Please design the closure for the back end of a Morse 4 shank on a lathe centre. It keeps dirt out of the bearing space and takes the blow when the tailstock's ejector knocks the centre loose.

Measure from the shank's end face. Going in, there is an M14 x 2 thread to a depth of 24 mm, but a 60° countersunk mouth, 16 mm across, cuts into its first 3.5 mm. The end face is flat from 16 to 25.8 mm diameter. Going out, exactly 5 mm is left to the standard length of the shank, and the quill's taper is about 26 mm across there.

The blow must not pass through the thread. Users take the part off with a common key whenever they fit a drawbar. It lives in oil and coolant mist. Quantity: 2,000 a year.

I make it as a screw with a broad, flat head, turned and threaded on the bar from C45 and blackened. The head is 25 mm across and 5 thick: it fills out the shank's length and stays inside the quill's taper. It seats on a ring from 16 to 25 mm, 290 mm² of contact, so the ejector's blow goes straight into the end face.

The stub is 20 mm long in a 24 mm thread, so the head always seats first. Its first 4 mm are relieved to 11 mm, which lets the threading tool run out and carries the stub past the countersunk mouth. That leaves 14.5 mm of full thread.

A hexagon socket, 6.1 across flats and 5 deep, takes a 6 mm key and leaves nothing standing out. It is broached, so the pilot hole goes 2 mm deeper to hold the chips. The relieved neck keeps 2.4 mm of wall around that hole.

The model, in FreeCAD:

```python
"""Rear cap."""

import FreeCAD as App
import Part
from FreeCAD import Vector
from math import cos, pi, radians, sin, tan

DRAWBAR_D = 14
CAP_D, CAP_T = 25, 5  # the end diameter of DIN 228, clear of the socket
CAP_STUB_L, CAP_RELIEF_D, CAP_RELIEF_W = 20, 11, 4
KEY_AF, KEY_L, KEY_PILOT_L = 6.1, 5, 7  # socket for an ISO 2936 key of 6, with chip room
CHAMFER = 0.5
DRILL_ANGLE = 140


def cone_l(change, included):
    """Length of a cone of this included angle for a change of diameter."""
    return change / 2 / tan(radians(included / 2))


def section(*corners):
    """Half section through corners (diameter, z), to revolve."""
    points = [Vector(d / 2, 0, z) for d, z in corners]
    return Part.Face(Part.makePolygon(points + points[:1]))


def revolved(half):
    """Solid of a half section turned about the z axis."""
    return half.revolve(Vector(0, 0, 0), Vector(0, 0, 1), 360)


stub_chamfer = (DRAWBAR_D - CAP_RELIEF_D) / 2
cap = revolved(section(
    (0, -CAP_T),
    (CAP_D - 2 * CHAMFER, -CAP_T),
    (CAP_D, -CAP_T + CHAMFER),
    (CAP_D, 0),
    (CAP_RELIEF_D, 0),
    (CAP_RELIEF_D, CAP_RELIEF_W),
    (DRAWBAR_D, CAP_RELIEF_W),
    (DRAWBAR_D, CAP_STUB_L - stub_chamfer),
    (DRAWBAR_D - 2 * stub_chamfer, CAP_STUB_L),
    (0, CAP_STUB_L),
))

# pilot hole and hexagon socket
pilot_end = KEY_PILOT_L - CAP_T
pilot = revolved(section(
    (0, -CAP_T),
    (KEY_AF, -CAP_T),
    (KEY_AF, pilot_end),
    (0, pilot_end + cone_l(KEY_AF, DRILL_ANGLE)),
))
cap = cap.cut(pilot)

corner_r = KEY_AF / 2 / cos(pi / 6)
corners = [Vector(corner_r * cos(i * pi / 3), corner_r * sin(i * pi / 3), -CAP_T) for i in range(6)]
socket = Part.Face(Part.makePolygon(corners + corners[:1])).extrude(Vector(0, 0, KEY_L))
cap = cap.cut(socket).removeSplitter()

result = cap
Part.show(result)
```
